- Cross wall in an RF generator. It carries two geared drives and screens the controls in front from the power bays behind.
- Datum: middle of the lower edge on the rear face, x right seen from the front, h up, in mm.
- Space: 436 between walls, 125 from floor to cover. The floor's upturned edges fill the lowest 18 at each end. The walls' top edges are turned in under the cover, 2 thick with a 2 inside radius, and reach 18 in from each wall.
- M3 screws 11 ahead of the datum face: floor x −112, 0, 112; walls h 28, 108; cover x −146. Partition nuts behind: x 20, h 30, 95.
- Motors in front: 12 mm bosses at x 72 and 152, h 94; three M3 each at (−22.5, 0) and (−14.75, ±13.4) from the boss. 1 N m on an 11 mm pinion radius, so 91 N.
- Position sensors: M7 at x 72 and 152, h 34; locating tab 7.8 to the left.
- Gear meshes are set at assembly.
- Cover switch: M3 at (−73.9, 115.6), (−96.1, 105.3).
- Grommets: 25 at (−190, 95), (−7, 83); 30 at (−42, 98). Lead clip, M4: (−32, 63.5). Other cables need tying.
- 300 yearly.

Two geared drives hang on this wall, so it has to stay flat under 91 N of tooth load. A 2 mm aluminium sheet with 20 mm flanges folded forward on all four sides does this, and the flanges take the screws to floor, walls and cover. The side flanges start 20 mm up, which clears the floor's upturned edges.

Meshes are set at assembly, so the drive holes are oversize: 13 mm for the 12 mm boss, 4 mm for M3 and 8 mm for the M7 bush. Each gives 0.5 mm either way. The 3 mm hole for the sensor's tab leaves about 0.25 mm up or down, so the body tilts slightly to use its full 0.5 mm but can't spin.

For the cables I lance five bridges, 22 mm long and 4 mm high, out of the sheet. A tie passes under each, so no clip or screw is needed.

The sheet is turret-punched, with the bridges formed last on the same machine, then folded and conversion-coated so that its seams conduct.

The model, in CadQuery:

```python
"""Bulkhead. The origin is on the rear face at mid-height, 62.5 above the brief's datum, with y up and z forward.
Heights in the case count from 5 below that datum."""

import math
import cadquery as cq

M3_CLEAR = 3.4
M4_CLEAR = 4.5
CLINCH_HOLE = 4.2
CASE_W, CASE_H = 440, 130
T, BEND, FLANGE, SEAM = 2, 2, 20, 11  # sheet, inside radius, flange, screw line from the outer face
FOLD = T + BEND  # the side flanges stop this far below the top edge
BASE_Z = 3
FLOOR, INSIDE_W = BASE_Z + T, CASE_W - 2 * T
INSIDE_H, MID_Z = CASE_H - FLOOR, (CASE_H + FLOOR) / 2
PARTITION_X = 31
GROMMET, LARGE_GROMMET = (25, 19, 31), (30, 24, 37)  # hole, bore, flange; the large one passes an 8-way JST XH plug
CLIP_BORE = {"Lead clip": 3}
CLIP_REACH = 8
BRIDGE_L, BRIDGE_W, BRIDGE_H = 22, 4, 4  # lanced from the sheet for a cable tie
V3_HOLES, V3_REACH = [(-11.1, 5.15), (11.1, -5.15)], 14.6  # cover switch
CAP_X = (72, 152)
CAP_Z = 70
MODULE = 1
PINION_TEETH = 22
DRIVE_TEETH = 36
SENSOR_TEETH = 26
MOTOR_Z = CAP_Z + MODULE * (DRIVE_TEETH + PINION_TEETH) / 2
SENSOR_Z = CAP_Z - MODULE * (DRIVE_TEETH + SENSOR_TEETH) / 2
MOTOR_OFF, MOTOR_RING, SENSOR_TAB = 7, 31, 7.8
MOTOR_HOLE, MOTOR_CLEAR, SENSOR_HOLE = 13, 4, 8  # 0.5 each way, to set the meshes

# Places on the sheet: x and height in the case
MOTORS = [(x, MOTOR_Z) for x in CAP_X]
MOTOR_HOLES = [(x - MOTOR_OFF + MOTOR_RING / 2 * math.sin(math.radians(a)),
                z + MOTOR_RING / 2 * math.cos(math.radians(a)))
               for x, z in MOTORS for a in (210, 270, 330)]  # a key passes the gears here
SENSORS = [(x, SENSOR_Z) for x in CAP_X]
COVER_SWITCH = (-85, CASE_H - V3_REACH)
GROMMETS = [(-190, 100), (-7, 88)]
LINK_GROMMET = (-42, 103)
CLIP_SEAT = (-32, 78 - CLIP_BORE["Lead clip"] / 2 - CLIP_REACH)
BRIDGES = [(x + 28, 84, 90) for x in CAP_X] + [(-14, 50, 90), (-80, 52, 0), (-4, 112, 0)]
BULKHEAD_PARTITION = [(PARTITION_X - SEAM, z) for z in (35, 100)]
SWITCH_SCREWS = [(COVER_SWITCH[0] - x, COVER_SWITCH[1] + y) for x, y in V3_HOLES]

# Screws through the flanges
WALL_BULKHEAD = [(z, SEAM) for z in (33, 113)]
BASE_BULKHEAD = [(x, SEAM) for x in (-112, 0, 112)]
COVER_BULKHEAD = [(-146, SEAM)]


def pan(w, h, depth=FLANGE, t=T, r=BEND, **flanges):
    """A sheet of w x h outside with flanges bent up to +z. Each named side gives the flange's ends, in from the corners."""
    back = {side: t + r if side in flanges else 0 for side in ("east", "north", "west", "south")}
    sheet = cq.Workplane("XY").box(
        w - back["west"] - back["east"], h - back["south"] - back["north"], t, centered=(True, True, False)
    ).translate(((back["west"] - back["east"]) / 2, (back["south"] - back["north"]) / 2, 0))
    k = math.sqrt(0.5)
    for side, (first, last) in flanges.items():
        turn = 90 * list(back).index(side)
        edge, length = (h / 2, w) if turn % 180 else (w / 2, h)
        flange = (
            cq.Workplane("XZ", origin=(edge - t - r, first - length / 2, t + r))
            .moveTo(0, -t - r)
            .threePointArc(((t + r) * k, -(t + r) * k), (t + r, 0))
            .lineTo(t + r, depth - t - r)
            .lineTo(r, depth - t - r)
            .lineTo(r, 0)
            .threePointArc((r * k, -r * k), (0, -r))
            .close()
            .extrude(first + last - length)
        )
        sheet = sheet.union(flange.rotate((0, 0, 0), (0, 0, 1), turn))
    return sheet


def drills(plane, spots, d, depth, both=False):
    return cq.Workplane(plane, origin=(0, -MID_Z if plane != "XZ" else 0, 0)).pushPoints(spots).circle(d / 2).extrude(depth, both=both)


def holes(sheet, spots, d):
    return sheet.cut(drills("XY", spots, d, T))


def bridges(sheet, spots):
    """A hump on the sheet, and a shorter one out of its back."""
    for z in (0, -T):
        half = (BRIDGE_L + (T + 2 * z) * math.tan(math.pi / 8)) / 2
        hump = (
            cq.Workplane("XZ")
            .polyline([(-half, z), (half, z), (half - BRIDGE_H, z + BRIDGE_H), (BRIDGE_H - half, z + BRIDGE_H)])
            .close()
            .extrude(BRIDGE_W / 2, both=True)
        )
        for x, height, turn in spots:
            tool = hump.rotate((0, 0, 0), (0, 0, 1), turn).translate((x, height - MID_Z, T))
            sheet = sheet.cut(tool) if z else sheet.union(tool)
    return sheet


bulkhead = pan(INSIDE_W, INSIDE_H, east=(FLANGE, FOLD), west=(FOLD, FLANGE), north=(FLANGE, FLANGE), south=(FLANGE, FLANGE))
bulkhead = bulkhead.cut(drills("YZ", WALL_BULKHEAD, CLINCH_HOLE, INSIDE_W, both=True))
bulkhead = bulkhead.cut(drills("XZ", BASE_BULKHEAD, CLINCH_HOLE, INSIDE_H))
bulkhead = bulkhead.cut(drills("XZ", COVER_BULKHEAD, CLINCH_HOLE, -INSIDE_H))
bulkhead = holes(bulkhead, SWITCH_SCREWS, CLINCH_HOLE)
bulkhead = holes(bulkhead, BULKHEAD_PARTITION, M3_CLEAR)
bulkhead = holes(bulkhead, MOTOR_HOLES, MOTOR_CLEAR)
bulkhead = holes(bulkhead, MOTORS, MOTOR_HOLE)
bulkhead = holes(bulkhead, SENSORS, SENSOR_HOLE)
bulkhead = holes(bulkhead, [(x - SENSOR_TAB, z) for x, z in SENSORS], 3)
bulkhead = holes(bulkhead, GROMMETS, GROMMET[0])
bulkhead = holes(bulkhead, [LINK_GROMMET], LARGE_GROMMET[0])
bulkhead = holes(bulkhead, [CLIP_SEAT], M4_CLEAR)
bulkhead = bridges(bulkhead, BRIDGES)

result = bulkhead
```
